The body of an arbor press holds ram, pinion and anvil. Datum: ram's axis, bench top.

- Ram: 31.75 mm square, laid in from the front behind an 82 x 115 mm plate; four M10 bolts at 60 x 94 mm, centred 343 mm up.
- Pinion shaft: 28.5 mm behind, 343 mm up, inserted from the lever's side. Journals 37.95 and 22.95 mm; thrust faces 70 mm towards the lever, 58 mm away; teeth end 21 mm away.
- Two M8 screws, 58 mm apart vertically, press on the ram opposite the lever.
- Two 6 mm press-in oilers.
- Anvil: 138 x 23 mm disc, underside 87 mm up, on a 10 mm pin 46 mm behind; 40 mm shafts drop through.
- Work: 250 mm diameter and 100 mm thick, or narrower and 150 mm tall, entering from front and side.
- Ram load: 17.8 kN.
- Feet within 450 x 240 mm; M16 bolts.
- Oily, dusty shop; 3,000 a year.

The work must enter from front and side, so the load path is a C, and its column bends. Grey iron, sand-cast, puts metal where that bending needs it: a wide flange at the throat, a 12 mm web and a rim behind. The column's face is 144 mm from the ram, which clears the 125 mm radius of the work. At 17.8 kN the straight column sees about 25 MPa. The higher stress is where the flange meets the base, so an 18 mm cove and ribs underneath spread it.

The mould parts on the middle plane, with 1 degree of draft and 3.5 mm of stock on milled faces. A core hollows the base and forms its 45 mm fork, through which shafts drop.

The ram's channel is open in front for milling. The shaft's bore is 38 mm, stepping to 23 mm at 22 mm beyond the ram's axis, so the teeth enter from one side and both journals have 0.05 mm of play. Paint protects the rest; the fits are masked.

CAD program (build123d, mm):

```python
"""Frame."""

from functools import cache
from math import radians, tan
from build123d import *

INCH = 25.4
UP = (Align.CENTER, Align.CENTER, Align.MIN)
DOWN = (Align.CENTER, Align.CENTER, Align.MAX)
RAM = 1.25 * INCH
MODULE = 3
TEETH = 9
SHIFT = 0.7
PITCH_R = MODULE * TEETH / 2
AXIS_X, AXIS_Z = RAM / 2 + PITCH_R + (SHIFT - 1) * MODULE, 343
DRAFT, FILLET, EDGE = 1, 3, 2.5
STOCK = 3.5
FRONT, BACK, DECK = -54, 337, 77
FORK_W, BASE_W, WAIST_X = 210, 174, (90, 134)
FRONT_R, WAIST_R, BACK_R = 27, 40, 25
RELIEF, FRONT_FOOT, BACK_FOOT = 16, (18, 41), (255, 266)
SEAT_Z, SEAT_W = 87, 168
GAP_W, MOUTH_W, MOUTH_L = 45, 48, 11
MOUNT_X, MOUNT_Y, MOUNT_D = 246, 52, 18  # clearance for M16 bench bolts
WALL, DECK_T, SEAT_END, PIN_WALL, MOUNT_BOSS_L = 10, 11, 110, 14, 46
CROSS_RIB_X, CROSS_RIB_T = 145, 14  # under the flange, whose pull it spreads over four walls
COLUMN_X, THROAT_R, FLANGE_T, FLANGE_W, FLARE_X, FLARE_R = 144, 90, 10, 162, (90, 134), 15
SPINE_X, SPINE_R, KNEE_Z, KNEE_R, HEEL_X = 302, 135, 152, 80, 334
RIM_W, RIM_T, WEB_T = 26, 14, 12
GRIP_AT, GRIP_L, GRIP_W, BEAD_R = (160, 327), 108, 42, 9
COVE_R, COVE_W = 18, 150  # the root of the throat, widest in the middle where the stress is highest
HEAD_W, HEAD_H, HEAD_BACK, HEAD_R, NAPE_X = 82, 116, 42, 51, 66
TOP, CHIN = AXIS_Z + HEAD_H / 2, AXIS_Z - HEAD_H / 2
BOSS_D, BOSS_Y = 82, -70
BORE_D, FAR_BOSS_D, FAR_BOSS_Y, FAR_BORE_D, STEP_Y = 38, 54, 58, 23, 22
SLIDE_PLAY, TAKE_UP = 0.05, 0.4  # at the face plate and the two walls that guide the ram, and at the side screws' wall
HEAD_FRONT, CHANNEL_BACK = -RAM / 2 - SLIDE_PLAY, RAM / 2 + SLIDE_PLAY
CHANNEL_Y = (HEAD_FRONT, RAM / 2 + TAKE_UP)
SIDE_GUIDE_PITCH, SPOT_D, SPOT_Y = 58, 18, 40
OILER_D = 6
OILER_L = 6
OILER_RIM_H = 1
OILER_SPOT_D = 9
OIL_WAY_D = 3
OILERS = [(AXIS_X, y, AXIS_Z + d / 2 - OILER_RIM_H) for y, d in ((-59, BOSS_D), (51, FAR_BOSS_D))]
BOLT_D = 10
BOLT_PITCH = (60, 94)
GUIDE_D = 8
BOLT_DEPTH = 20
ANVIL_X = 46
SLOT_AT = 39
PIN_HOLE_D = 10.2
THREAD, TAP_DRILL = {8: 1.25, 10: 1.5}, {8: 6.8, 10: 8.5}


def corners(inside):
    """The sharp inside or outside edges of the half being built, other than those on the parting."""
    normals = {}
    for face in faces():
        for edge in face.edges():
            normals.setdefault(edge, []).append(face.normal_at(edge @ 0.5))
    turn = {e: n[0].cross(n[-1]).dot(e % 0.5) for e, n in normals.items() if (e @ 0.5).Y < -0.1}
    return ShapeList(e for e in turn if (-turn[e] if inside else turn[e]) > 0.3)


def drafted(width):
    """Extrudes a side view from the parting to one side, with draft."""
    extrude(amount=width / 2)
    draft(faces().filter_by(Axis.Y, reverse=True), Plane.XZ, DRAFT)


def tapped_hole(d, depth):
    """A blind thread, drilled three pitches deeper than it is tapped."""
    CounterBoreHole(TAP_DRILL[d] / 2, d / 2, depth, depth + 3 * THREAD[d])


def base_plan():
    with BuildSketch() as plan:
        with BuildLine():
            lean = FORK_W / 2 * tan(radians(DRAFT))
            FilletPolyline((FRONT, 0), (FRONT + lean, FORK_W / 2), (WAIST_X[0], FORK_W / 2), (WAIST_X[1], BASE_W / 2),
                           (BACK - lean, BASE_W / 2), (BACK, 0), radius=[FRONT_R, WAIST_R, WAIST_R, BACK_R])
            mirror(about=Plane.XZ)
        make_face()
    return plan.sketch


def half_base():
    """The deck on its feet, with the raised seat of the anvil."""
    with BuildPart() as seat:
        with BuildSketch(Plane.XZ), Locations((0, SEAT_Z + STOCK + 1)):
            Rectangle(2 * COLUMN_X, DECK / 2, align=(Align.CENTER, Align.MAX))
        drafted(FORK_W)
        with BuildSketch() as outline:
            SlotCenterToCenter(2 * ANVIL_X, SEAT_W)
            Rectangle(COLUMN_X, SEAT_W, align=(Align.MAX, Align.CENTER))
            split(bisect_by=Plane.YZ.offset(SEAT_END), keep=Keep.BOTTOM)
            fillet(outline.vertices().group_by(Axis.X)[-1], WALL)
        extrude(amount=TOP, mode=Mode.INTERSECT)
    with BuildPart() as base:
        with BuildSketch(Plane.XZ) as side:
            sole, nose, tail = -STOCK - 1, 2 * FRONT, BACK + BACK_R
            Polygon((nose, sole), (FRONT_FOOT[0], sole), (FRONT_FOOT[1], RELIEF), (BACK_FOOT[0], RELIEF),
                    (BACK_FOOT[1], sole), (tail, sole), (tail, DECK), (nose, DECK))
            fillet(side.vertices().group_by(Axis.Y)[1], 2 * FILLET)
        drafted(FORK_W + 2 * WALL)
        add(seat)
        fillet(corners(inside=True), FILLET + 1)
        extrude(base_plan(), TOP, both=True, mode=Mode.INTERSECT)
        fillet(corners(inside=False).filter_by_position(Axis.Z, DECK - WALL, SEAT_Z), EDGE)
    return base.part


def half_column():
    """The head, the flange that runs from it round the throat, and the rim and web behind them."""
    with BuildPart() as rim:
        with BuildSketch(Plane.XZ):
            with BuildLine():
                FilletPolyline((0, TOP), (SPINE_X, TOP), (SPINE_X, KNEE_Z), (HEEL_X, DECK - WALL), radius=[SPINE_R, KNEE_R])
                offset(amount=RIM_T, side=Side.RIGHT, kind=Kind.INTERSECTION)
            make_face()
        drafted(RIM_W)
        fillet(rim.edges().sort_by_distance((SPINE_X - RIM_T, -RIM_W / 2, KNEE_Z))[0], EDGE)
    with BuildPart() as column:
        with BuildSketch(Plane.XZ) as side:
            with BuildLine():
                FilletPolyline((0, CHIN), (COLUMN_X, CHIN), (COLUMN_X, DECK - WALL), radius=THROAT_R)
                offset(amount=FLANGE_T, side=Side.LEFT, kind=Kind.INTERSECTION)
            make_face()
            Polygon((HEAD_FRONT - STOCK, CHIN), (NAPE_X, CHIN), (NAPE_X, AXIS_Z), (HEAD_BACK, AXIS_Z), (HEAD_BACK, TOP), (HEAD_FRONT - STOCK, TOP))
            with Locations((AXIS_X, AXIS_Z)):
                Circle(HEAD_R)
            fillet([v for v in side.vertices() if HEAD_BACK - 1 < v.X < NAPE_X + 1 and CHIN + 1 < v.Y < TOP - 1], 2 * EDGE)
        drafted(BASE_W)
        with BuildSketch():
            with BuildLine():
                FilletPolyline((FRONT, -HEAD_W / 2), (FLARE_X[0], -HEAD_W / 2), (FLARE_X[1], -FLANGE_W / 2), (BACK, -FLANGE_W / 2), radius=FLARE_R)
                Polyline((BACK, -FLANGE_W / 2), (BACK, 0), (FRONT, 0), (FRONT, -HEAD_W / 2))
            make_face()
        extrude(amount=TOP + WALL, mode=Mode.INTERSECT)
        add(rim)
        fillet(corners(inside=True), FILLET + 1)
        fillet(corners(inside=False).filter_by_position(Axis.Z, DECK, TOP), EDGE)
        with BuildSketch(Plane.XZ):
            with BuildLine():
                lap = FLANGE_T / 2
                FilletPolyline((0, CHIN + lap), (COLUMN_X + lap, CHIN + lap), (COLUMN_X + lap, DECK - lap), (HEEL_X - 2 * lap, DECK - lap),
                               (SPINE_X - lap, KNEE_Z), (SPINE_X - lap, TOP - lap), (0, TOP - lap), radius=[0, THROAT_R, 0, 0, 0, SPINE_R, 0], close=True)
            make_face()
        extrude(amount=WEB_T / 2)
    return column.part


def half_cove():
    """The wide fillet between the deck and the front of the flange."""
    with BuildPart() as cove:
        for y, r in ((0, COVE_R), (COVE_W / 2, FILLET / 2)):
            sunk = 0.1 + y * tan(radians(DRAFT))
            with BuildSketch(Plane.XZ.offset(y)), Locations((COLUMN_X + sunk - r, DECK - sunk + r)):
                Rectangle(r + FILLET, r + FILLET, align=(Align.MIN, Align.MAX))
                Circle(r, mode=Mode.SUBTRACT)
        loft()
    return cove.part


@cache
def frame_casting():
    """The frame's outside as cast, parted on y = 0, with stock on the faces that are milled."""
    with BuildPart() as frame:
        add([half_base(), half_column()])
        fillet(corners(inside=True), FILLET)
        with BuildSketch(Plane.XZ, mode=Mode.PRIVATE) as grip, Locations(GRIP_AT):
            SlotOverall(GRIP_L + 2 * BEAD_R, GRIP_W + 2 * BEAD_R)
        extrude(grip.sketch, WEB_T, mode=Mode.SUBTRACT)
        path = grip.sketch.wire()
        with BuildSketch(Plane(path @ 0, z_dir=path % 0)):
            Circle(BEAD_R)
        sweep(path=path)
        split(bisect_by=Plane.XZ)
        fillet(corners(inside=True), FILLET)
        add(half_cove())
        mirror(about=Plane.XZ)
        for d, y, way in ((BOSS_D, BOSS_Y, -1), (FAR_BOSS_D, FAR_BOSS_Y, 1)):
            with Locations(Plane((AXIS_X, way * HEAD_W / 2, AXIS_Z), z_dir=(0, way, 0))):
                Cone(d / 2 + 0.5, d / 2 - 0.5, abs(y) + STOCK - HEAD_W / 2, align=UP)
            fillet(frame.edges(Select.LAST).sort_by(Axis((0, 0, 0), (0, way, 0)))[0], FILLET)
    return frame.part


@cache
def frame_core():
    """What the base's sand core keeps free: the gap of the fork, and pockets under the deck."""
    with BuildSketch(Plane.XY.offset(-2 * STOCK)) as pockets:  # the fork's inner walls run on as ribs to the bench bolts' bosses
        offset(base_plan(), -WALL, kind=Kind.INTERSECTION)
        with Locations((FRONT, 0)):
            Rectangle(2 * (ANVIL_X + PIN_WALL - FRONT), GAP_W + 2 * WALL, mode=Mode.SUBTRACT)
        with GridLocations(0, GAP_W + WALL, 1, 2):
            Rectangle(2 * MOUNT_X, WALL, mode=Mode.SUBTRACT)
        with Locations((MOUNT_X + WALL / 2, 0)), GridLocations(0, BASE_W, 1, 2):
            Rectangle(MOUNT_BOSS_L, BASE_W - GAP_W, mode=Mode.SUBTRACT)
        with Locations((CROSS_RIB_X, 0)):
            Rectangle(CROSS_RIB_T, FORK_W, mode=Mode.SUBTRACT)
        fillet([v for v in pockets.vertices() if FRONT + FRONT_R < v.X < BACK - BACK_R and abs(v.Y) < BASE_W / 4], 2 * FILLET)
    with BuildPart() as core:
        for outline in pockets.sketch.faces():
            with BuildPart() as pocket:
                extrude(outline, DECK - DECK_T + 2 * STOCK)
                draft(pocket.faces().filter_by(Axis.Z, reverse=True), Plane.XY.offset(RELIEF), DRAFT)
        split(bisect_by=Plane.XZ)
        fillet(corners(inside=False).filter_by_position(Axis.Z, 0, DECK), FILLET + 1)
        mirror(about=Plane.XZ)
        with BuildSketch(Plane.XY.offset(-2 * STOCK)), Locations((FRONT, 0)):
            SlotCenterPoint((MOUTH_L, 0), (ANVIL_X - SLOT_AT - FRONT, 0), GAP_W)
            Rectangle(2 * MOUTH_L, MOUTH_W)
        extrude(amount=SEAT_Z + 4 * STOCK)
    return core.part


with BuildPart() as frame:
    add(frame_casting())
    add(frame_core(), mode=Mode.SUBTRACT)
    # Milled faces: feet, anvil seat, the head's front and both bosses
    split(bisect_by=Plane.XY)
    with Locations((0, 0, SEAT_Z)):
        Box(2 * SEAT_END + WALL, FORK_W, WALL, align=UP, mode=Mode.SUBTRACT)
    with Locations((HEAD_FRONT, 0, AXIS_Z)):
        Box(WALL, FORK_W, 2 * HEAD_H, align=(Align.MAX, Align.CENTER, Align.CENTER), mode=Mode.SUBTRACT)
    with Locations(Plane.XZ.offset(-BOSS_Y), Plane.XZ.offset(-FAR_BOSS_Y - WALL)), Locations((AXIS_X, AXIS_Z)):
        Cylinder(HEAD_R, WALL, align=UP, mode=Mode.SUBTRACT)
    # Ram channel and journals
    with Locations((CHANNEL_BACK, CHANNEL_Y[0], AXIS_Z)):
        Box(2 * RAM, CHANNEL_Y[1] - CHANNEL_Y[0], 2 * HEAD_H, align=(Align.MAX, Align.MIN, Align.CENTER), mode=Mode.SUBTRACT)
    with Locations(Plane.XZ.offset(-BOSS_Y)), Locations((AXIS_X, AXIS_Z)):
        CounterBoreHole(FAR_BORE_D / 2, BORE_D / 2, STEP_Y - BOSS_Y)
    # Plate bolts, side guide screws, oilers, anvil pin and bench bolts
    with Locations(Plane((HEAD_FRONT, 0, AXIS_Z), x_dir=(0, 1, 0), z_dir=(-1, 0, 0))), GridLocations(*BOLT_PITCH, 2, 2):
        tapped_hole(BOLT_D, BOLT_DEPTH)
    with Locations(Plane((0, HEAD_W / 2, AXIS_Z), x_dir=(1, 0, 0), z_dir=(0, 1, 0))), GridLocations(0, SIDE_GUIDE_PITCH, 1, 2):
        CounterBoreHole(GUIDE_D / 2, SPOT_D / 2, HEAD_W / 2 - SPOT_Y, HEAD_W / 2)
    with Locations(*OILERS):
        Cylinder(OILER_SPOT_D / 2, FILLET, align=UP, mode=Mode.SUBTRACT)
        Cylinder(OILER_D / 2, OILER_L + 1, align=DOWN, mode=Mode.SUBTRACT)
        Cylinder(OIL_WAY_D / 2, FAR_BOSS_D / 2, align=DOWN, mode=Mode.SUBTRACT)
    with Locations((ANVIL_X, 0, 0)):
        Hole(PIN_HOLE_D / 2, SEAT_Z)
    with Locations((MOUNT_X, MOUNT_Y, 0), (MOUNT_X, -MOUNT_Y, 0)):
        Hole(MOUNT_D / 2, SEAT_Z)

result = frame.part
```
